In a robot joint, this part holds the motor's stator, the shaft's rear bearing and the brake on one axis.

Datum: the housing's joint face, z = 0, gear toward +z.
- Housing: bore 94 mm, twelve M4 screws on a 102 mm circle, a 3 mm locating pin on that circle. The screws clamp the gear and its 110 mm bearing plate through this part; 204 Nm passes the clamped rim.
- The bearing plate starts at z = 3 and has a pilot of 84.96 mm down to z = 0.5. Two M2.5 screws on the 102 mm circle hold it here before the joint is installed.
- Stator: 85 mm outside, stack from z = −6.5 to −26.5, winding 6 mm longer. Peak torque 3 Nm.
- Rear bearing: 37 mm outside, z = −33 to −40, on a wave spring 0.6 mm high.
- Brake: from z = −39 backward, 42 mm bore, three M3 screws at radius 39 mm.
- One M3 post at the same radius; three 2 mm motor leads pass rearward.
- 100 a year.

Stator, bearing and brake must share one axis, so the part is turned from 6061-T6 bar, with their seats on one centre. The holes are drilled afterwards.

An 85 mm bore takes the stator down to a ledge at z = −26.5. The same bore centres the bearing plate's pilot. The stator is glued: 3 Nm at 42.5 mm radius is 71 N over 5,340 mm², about 0.013 MPa.

The floor is at z = −33, 0.5 mm clear of the winding, and is 6 mm thick for the M3 threads. A hub continues to z = −43. Inside, it holds the bearing and its spring against a lip; outside, at just under 42 mm, it centres the brake.

The outside is 93.9 mm, so the cup slides into the 94 mm housing and leaves a 4.45 mm wall round the stator. Its 3 mm flange, 110 mm across, is clamped under the gear and has clearance holes for the twelve screws. A 5 mm hole passes the three leads, which bundle to 4.3 mm.

The part in CadQuery (millimetres):

```python
"""Large motor cup."""

from math import cos, radians, sin
import cadquery as cq

CLEAR = {2.5: 2.9, 3: 3.4, 4: 4.5, 5: 5.5, 6: 6.6, 8: 9}
LEAD_IN = 0.5
SLIP = 0.04
CUP_SLIP = 0.1
CUP_FLANGE = 3
BEARING_TOP = 3
CUP_WALL, WAVE_SPRING, BEARING_LIP = 6, 0.6, 2.4
POST_ANGLES = (0, 90, 270)
LUG_ANGLES = (60, 180, 300)
KEY_SLIDES = 3.03

case_d = 110
case_pcd = 102
case_screws = (12, 4, 30)  # count, thread, length
cup_d = 94
stator = (85, 52, 20, 6)  # outside, bore, stack, end winding
bearing = (6805, 25, 37, 7)  # number, bore, outside, width
leads = (5, 330)  # the hole for the motor's leads: diameter, angle

front = BEARING_TOP - bearing[3]
stack_top = front - 2.5
stack_end = stack_top - stator[2]
cup_floor = stack_end - stator[3] - 0.5
cup_end = cup_floor - CUP_WALL
hub_end = cup_floor - bearing[3] - WAVE_SPRING - BEARING_LIP
hub_d = bearing[2] + 5
post_r = stator[0] / 2 - 3.5
tie_angle = 180 / case_screws[0]


def polar(r, angle):
    return r * cos(radians(angle)), r * sin(radians(angle))


def broken(corners):
    """An outline's points; a corner with a third number is chamfered by it."""
    points = []
    for before, corner, after in zip(corners[-1:] + corners[:-1], corners, corners[1:] + corners[:1]):
        if len(corner) > 2:
            here = cq.Vector(*corner[:2])
            for p in (before, after):
                point = here + (cq.Vector(*p[:2]) - here).normalized() * corner[2]
                points.append((point.x, point.y))
        else:
            points.append(corner)
    return points


def cup_profile():
    outside, flange, stator_r, seat = (cup_d - CUP_SLIP) / 2, case_d / 2, stator[0] / 2, bearing[2] / 2
    hub = (hub_d - SLIP) / 2
    return [
        (stator_r, CUP_FLANGE, LEAD_IN),
        (flange, CUP_FLANGE),
        (flange, 0, 0.3),
        (outside, 0),
        (outside, cup_end, 1),
        (hub, cup_end),
        (hub, hub_end, LEAD_IN),
        (seat - 1.5, hub_end),
        (seat - 1.5, hub_end + BEARING_LIP),
        (seat, hub_end + BEARING_LIP),
        (seat, cup_floor, LEAD_IN),
        (stator_r - 1.5, cup_floor),
        (stator_r - 1.5, stack_end),
        (stator_r, stack_end),
    ]


posts = [polar(post_r, angle) for angle in POST_ANGLES]
lugs = [polar(post_r, angle) for angle in LUG_ANGLES]
key_hole = polar(case_pcd / 2, 3 * tie_angle)
lead_hole = polar(post_r - 0.5, leads[1])

cup = cq.Workplane("XZ").polyline(broken(cup_profile())).close().revolve(360, (0, 0), (0, 1))

cup = (
    cup.copyWorkplane(cq.Workplane("XY", origin=(0, 0, CUP_FLANGE)))
    .polarArray(case_pcd / 2, 0, 360, case_screws[0])
    .circle(CLEAR[case_screws[1]] / 2)
    .cutBlind(-CUP_FLANGE)
    .polarArray(case_pcd / 2, tie_angle, 360, 2)
    .circle(2.5 / 2)
    .cutBlind(-CUP_FLANGE)
    .pushPoints([key_hole])
    .circle(KEY_SLIDES / 2)
    .cutBlind(-CUP_FLANGE)
)

cup = (
    cup.copyWorkplane(cq.Workplane("XY", origin=(0, 0, cup_floor)))
    .pushPoints(posts[:1] + lugs)
    .circle(3 / 2)
    .cutBlind(-CUP_WALL)
    .pushPoints([lead_hole])
    .circle(leads[0] / 2)
    .cutBlind(-CUP_WALL)
)

result = cup
```
